Holds four AA cells (14.5 × 50.5 at most) in a toy robot's belly, with its switch and lid nut. Datum, mm: s rearward, y sideways, n up from the belly line.

- Body opening: s −6.65 to 67.15, y ±31.05. Side grooves reach y ±33.4 at n 1.8 to 3.6, with end stops at s −1.75 and 58.75. Motors start at n 17.95.
- Cells lie crosswise at s 12.6, 27.6, 42.6 and 57.6, n 9.25.
- Contact plates, 0.4 thick, back on y ±29: two 13 wide, three 28 wide, with 3 mm tags upward and buttons 0.8 high. Springs push 5 to 7 N per cell.
- A reversed cell must not connect.
- Lid on n 1.9, its screw cup and clip reaching up to n 4.4: M2.5 screw at s −0.6, y 0, into a loose steel nut, 5 across flats and 2 thick; two 5 mm tongues at the rear, y ±24.
- Switch, 12.8 × 6.7 × 6.4, at s −0.6, y −18.3, face at n 4.2.
- 60,000 a year.

One ABS moulding, open downward, does all of this, with 1.5 mm side walls. A flange on each long side, 2.4 mm wide, slides into the body's grooves, and its ends leave 0.25 mm to each stop.

Each plate slides into two grooves, and its tag goes through a slot in the floor. At the height of the buttons, the groove lips stand 0.47 mm beyond them. A cell's raised plus pole reaches the button, but the flat end of a reversed cell rests on the lips. Each wide plate has a third lip in front of its middle, 6 mm wide and as high as the others. With lips at the outer edges only, three of the cells would have one lip each. A reversed cell of 13.5 mm, the thinnest AA allowed, can lie 1.5 mm to the side, and would miss that lip by 0.3 mm and connect. A cell the right way round can lie as far over, and its plus pole, 5.5 mm across at most, still clears the third lip by 0.3 mm. The ribs between the cells run into the lips and brace them.

The nut lies in a hexagon 0.08 mm under its size, so it cannot turn. It is pressed in from above, and two lugs are hot-staked over it, because the screwdriver's push would otherwise drive it out. A funnel below guides the screw.

Two sprung arms with 0.6 mm barbs catch the switch. Openings in the floor above them let mould blades form the barbs and leave room to solder the pins.

The part in build123d (millimetres):

```python
"""Battery box."""

import math
from build123d import *

FAIR = "fair"
THIN_WALL = 1.5
RIB = 1.1
DRAFT = 1.0
RIB_DRAFT = 0.6
BOX_FRONT, BOX_REAR, BOX_Y, BOX_FLANGE = -6.5, 67, 30.8, 2.4
FLANGE_ENDS, BAY_WALL = (BOX_FRONT + 5, BOX_REAR - 8.5), BOX_FRONT + 10.4
BOX_RIM, BOX_FLOOR, BOX_TOP = 1.9, 16.6, 17.85
CELL_PITCH = 15
CELL_N = 9.25
CELLS = [BAY_WALL + 8.7 + CELL_PITCH * i for i in range(4)]
LID_TONGUE_Y = 24
LID_TONGUE_W = 5
BAY_S = BOX_FRONT + 5.9
LID_CUP = 2
LID_SCREW_D = 2.5
CLIP_T = 0.5
NUT_AF, NUT_H, NUT_N, NUT_PRESS = 5, 2, 7.9, 0.08  # ISO 4032 M2.5
LUG_W, LUG_H, LUG_LAP, LUG_STAKED_H = 2.6, 2.9, 0.8, 1.3  # two lugs are hot-staked over the nut; heights from its top
SWITCH_L = 12.8
SWITCH_W = 6.7
SWITCH_H = 6.4
SWITCH_PITCH = 4.7
SWITCH_Y, SWITCH_N, SWITCH_ARM_W, SWITCH_BARB = -18.3, 4.2, 3, 0.6
CONTACT_W = 13
CONTACT_LOW = 5.5
CONTACT_Y = 29
TAG_W = 3
TAG_L = 6
LINK_TAG_L = 3
TAG_SLOT = 0.6
GROOVE_W, GROOVE_LAP, GROOVE_LIP = 0.5, 1, 1.25  # the lips stand higher than the button, to hold a reversed cell off it
MIDDLE_LIP_W = 6  # before the middle of a wide plate; a wider one could catch a cell's plus pole


def slope(degrees):
    return math.tan(math.radians(degrees))


def spot(axis, w, u, v):
    """The point (u, v) of a section that lies across an axis at w."""
    return Vector({"x": (w, u, v), "y": (u, w, v), "z": (u, v, w)}[axis])


def box(u0, u1, v0, v1, *radius):
    return [(u0, v0, *radius), (u1, v0, *radius), (u1, v1, *radius), (u0, v1, *radius)]


def grown(points, by):
    """An outline moved outward, or inward if by is negative."""
    flat = [Vector(*p[:2]) for p in points]
    way = math.copysign(1, sum(a.cross(b).Z for a, b in zip(flat, flat[1:] + flat[:1])))
    out = []
    for i, p in enumerate(points):
        come, go = (flat[i] - flat[i - 1]).normalized(), (flat[(i + 1) % len(flat)] - flat[i]).normalized()
        normal = Vector(come.Y + go.Y, -come.X - go.X) * way
        moved = flat[i] + (normal.normalized() if FAIR in p else normal / (1 + come.dot(go))) * by
        rest = p[2:] if FAIR in p or len(p) == 2 else (max(p[2] + by * math.copysign(1, come.cross(go).Z * way), 0.3),)
        out.append((moved.X, moved.Y, *rest))
    return out


def outline(axis, w, points):
    """The closed wire of an outline, across an axis at w."""
    at = [spot(axis, w, *p[:2]) for p in points]
    corners, count = {}, len(points)
    for i, p in enumerate(points):
        if len(p) == 2:
            corners[i] = [at[i]]
        elif FAIR not in p:
            back, on = at[i - 1] - at[i], at[(i + 1) % count] - at[i]
            half = math.radians(back.get_angle(on)) / 2
            cut = min(p[2] / math.tan(half), 0.47 * back.length, 0.47 * on.length)
            middle = (back.normalized() + on.normalized()).normalized() * cut * (1 - math.sin(half)) / math.cos(half)
            corners[i] = [at[i] + back.normalized() * cut, at[i] + middle, at[i] + on.normalized() * cut]
    edges, marks = [], list(corners)
    for i, j in zip(marks, marks[1:] + [marks[0] + count]):
        if len(corners[i]) == 3:
            edges.append(Edge.make_three_point_arc(*corners[i]))
        run = [corners[i][-1], *(at[k % count] for k in range(i + 1, j)), corners[j % count][0]]
        edges.append(Edge.make_line(*run) if len(run) == 2 else Edge.make_three_point_arc(*run) if len(run) == 3 else Edge.make_spline(run))
    return Wire(edges)


def lofted(axis, sections, ruled=True):
    """A solid through outlines, each given as (w, points)."""
    return Solid.make_loft([outline(axis, w, points) for w, points in sections], ruled)


def drafted(axis, points, root, tip, draft=DRAFT, true_at=None):
    """A prism that narrows from its root to its tip; the outline holds at the tip, or at true_at."""
    lean = slope(draft) * math.copysign(1, tip - root)
    return lofted(axis, [(w, grown(points, ((tip if true_at is None else true_at) - w) * lean)) for w in (root, tip)])


def post(axis, u, v, d, root, tip, draft=RIB_DRAFT):
    """A round post or core pin, d across at its tip."""
    place = Plane(spot(axis, root, u, v), z_dir=spot(axis, tip - root, 0, 0))
    high = abs(tip - root)
    return Solid.make_cone(d / 2 + high * slope(draft), d / 2, high, place) if draft else Solid.make_cylinder(d / 2, high, place)


def pair(shape, about=Plane.XZ):
    return [shape, shape.mirror(about)]


def cut(*shapes):
    add(list(shapes), mode=Mode.SUBTRACT)


CONTACTS = {"end": [(CELLS[0], -1), (CELLS[3], -1)], "link": [((CELLS[i] + CELLS[i + 1]) / 2, (1, -1, 1)[i]) for i in range(3)]}  # s, side
CONTACT_KINDS = {"end": ([0], TAG_L), "link": ([-CELL_PITCH / 2, CELL_PITCH / 2], LINK_TAG_L)}  # buttons, length of the tag


def contact_guides():
    """A lipped groove down each edge of each plate, and a third lip before the middle of each wide one."""
    slot, wall, guides = CONTACT_Y - GROOVE_W, BOX_Y - THIN_WALL / 2, []
    hook = [(0.1, wall), (0.1, slot), (-GROOVE_LAP, slot), (-GROOVE_LAP, slot - GROOVE_LIP), (1.7, slot - GROOVE_LIP), (1.7, wall)]
    for kind, places in CONTACTS.items():
        half = CONTACT_KINDS[kind][0][-1] + CONTACT_W / 2
        for s, side in places:
            guides += [drafted("z", [(s + way * (half + u), side * y) for u, y in hook], BOX_FLOOR + 0.5, CELL_N - CONTACT_LOW - 0.4, RIB_DRAFT, BOX_FLOOR) for way in (1, -1)]
    # The third lip is as thin as a rib, to stay clear of the tag's slot
    middle, face = MIDDLE_LIP_W / 2, slot - GROOVE_LIP
    guides += [drafted("z", box(s - middle, s + middle, side * face, side * (face + RIB)), BOX_FLOOR + 0.5, CELL_N - CONTACT_LOW - 0.4, RIB_DRAFT, BOX_FLOOR) for s, side in CONTACTS["link"]]
    return guides


def nut_pocket():
    """From above: a well, and in its floor a hexagon that grips the lid's nut."""
    r, top = (NUT_AF - NUT_PRESS) / math.sqrt(3), NUT_N + NUT_H + 0.2
    hexagon = [(BAY_S + r * math.sin(math.radians(a)), r * math.cos(math.radians(a))) for a in range(0, 360, 60)]
    mouth = lofted("z", [(top, hexagon), (top + 0.7, grown(hexagon, 0.35))])
    return drafted("z", hexagon, top, NUT_N, 0).fuse(mouth, drafted("z", box(BAY_S - 3.6, BAY_S + 3.6, -3.4, 3.4, 0.5), BOX_TOP + 1, top + 0.7, RIB_DRAFT))


def nut_lugs(staked):
    """One at each of two flats, against the well's wall: upright as moulded, or staked over the nut."""
    top = NUT_N + NUT_H
    inner, foot, high = (NUT_AF / 2 - LUG_LAP, top, LUG_STAKED_H) if staked else (NUT_AF / 2 + 0.35, top + 0.5, LUG_H)
    return [drafted("z", box(BAY_S + way * inner, BAY_S + way * 4, -LUG_W / 2, LUG_W / 2), foot, top + high, RIB_DRAFT) for way in (1, -1)]


def box_form(wall=0.0):
    return drafted("z", grown(box(BOX_FRONT, BOX_REAR, -BOX_Y, BOX_Y, 2), -wall), BOX_RIM - bool(wall), BOX_TOP - wall / THIN_WALL * (BOX_TOP - BOX_FLOOR), DRAFT, BOX_RIM)


def about_switch(half, y0, y1):
    return box(BAY_S - half, BAY_S + half, SWITCH_Y + y0, SWITCH_Y + y1)


def switch_windows():
    """A window in the floor, wide enough for a soldering iron at the switch's pins, and from its ends slots down to the two barbs."""
    half, end = SWITCH_ARM_W / 2 + 0.2, SWITCH_L / 2 + 0.1
    blades = [drafted("z", about_switch(half, way * 3.3, way * end), BOX_TOP + 1, SWITCH_N - 0.1, RIB_DRAFT) for way in (1, -1)]
    return [drafted("z", about_switch(SWITCH_W / 2 + 0.2, 1 - end, end - 1), BOX_TOP + 1, SWITCH_N + SWITCH_H + 2.3), *blades]


def tongue_notches():
    return pair(drafted("z", box(BOX_REAR - 4, BOX_REAR + 1, LID_TONGUE_Y - LID_TONGUE_W / 2 - 0.3, LID_TONGUE_Y + LID_TONGUE_W / 2 + 0.3), 1, BOX_RIM + 2.4))


staked = True

root = BOX_FLOOR + 0.5
with BuildPart() as case:
    add(box_form())
    add(drafted("z", box(*FLANGE_ENDS, -BOX_Y - BOX_FLANGE, BOX_Y + BOX_FLANGE, 1), BOX_RIM, BOX_RIM + THIN_WALL))
    cut(box_form(THIN_WALL))
    # A wall before the cells, low ribs between them that brace the lips, and the contacts' grooves
    add(drafted("z", box(BAY_WALL, BAY_WALL + 1, 1 - BOX_Y, BOX_Y - 1), root, BOX_RIM, RIB_DRAFT))
    add([drafted("z", box(s + CELL_PITCH / 2 - RIB / 2, s + CELL_PITCH / 2 + RIB / 2, 1 - CONTACT_Y, CONTACT_Y - 1), root, BOX_FLOOR - 4, RIB_DRAFT) for s in CELLS[:-1]])
    for guide in contact_guides():
        add(guide)
    # The nut's seat spans the bay; the lid's screw finds it through a funnel
    seat = BOX_RIM + LID_CUP + CLIP_T
    add([drafted("z", box(BOX_FRONT + 1, BAY_WALL + 0.5, -4.6, 4.6), root, NUT_N - THIN_WALL, RIB_DRAFT), post("z", BAY_S, 0, 6, NUT_N, seat)])
    cut(nut_pocket(), post("z", BAY_S, 0, LID_SCREW_D + 0.4, seat - 0.1, NUT_N + 0.1, 5))
    add(nut_lugs(staked))
    # The switch bears on two cross ribs and between two end walls, and two sprung arms catch under its face
    end, bay, arm = SWITCH_L / 2 + 0.1, SWITCH_W / 2 + 1.6, SWITCH_ARM_W / 2
    for y0, y1 in ((SWITCH_PITCH / 2 - RIB / 2, SWITCH_PITCH / 2 + RIB / 2), (end + 0.1, end + 0.1 + RIB)):
        add([drafted("z", about_switch(bay, way * y0, way * y1), root, SWITCH_N + 1, RIB_DRAFT) for way in (1, -1)])
    cut(drafted("z", about_switch(SWITCH_W / 2 + 0.1, -end, end), BOX_RIM, SWITCH_N + SWITCH_H + 0.1, RIB_DRAFT))
    cut(*(drafted("z", about_switch(arm + 1.1, way * 5, way * 9), BOX_RIM, BOX_FLOOR, RIB_DRAFT) for way in (1, -1)))
    hook = [(end, root), (end, SWITCH_N - 0.1), (end - SWITCH_BARB, SWITCH_N - 0.1), (end - SWITCH_BARB, SWITCH_N - 0.4), (end + 0.2, SWITCH_N - 1.9), (end + 1.4, SWITCH_N - 1.9), (end + 1.6, root)]
    for way in (1, -1):
        add(drafted("x", [(SWITCH_Y + way * y, n) for y, n in hook], BAY_S - 3, BAY_S + 3, 0) & drafted("z", about_switch(arm, -10, 10), root, BOX_RIM, RIB_DRAFT))
    cut(*switch_windows())
    cut(*tongue_notches())
    for s, side in CONTACTS["end"] + CONTACTS["link"]:
        cut(drafted("z", box(s - TAG_W / 2 - 0.05, s + TAG_W / 2 + 0.05, side * (CONTACT_Y + 0.03 - TAG_SLOT), side * (CONTACT_Y + 0.03)), BOX_FLOOR - 0.1, BOX_TOP + 1, 0))

result = case.part
```
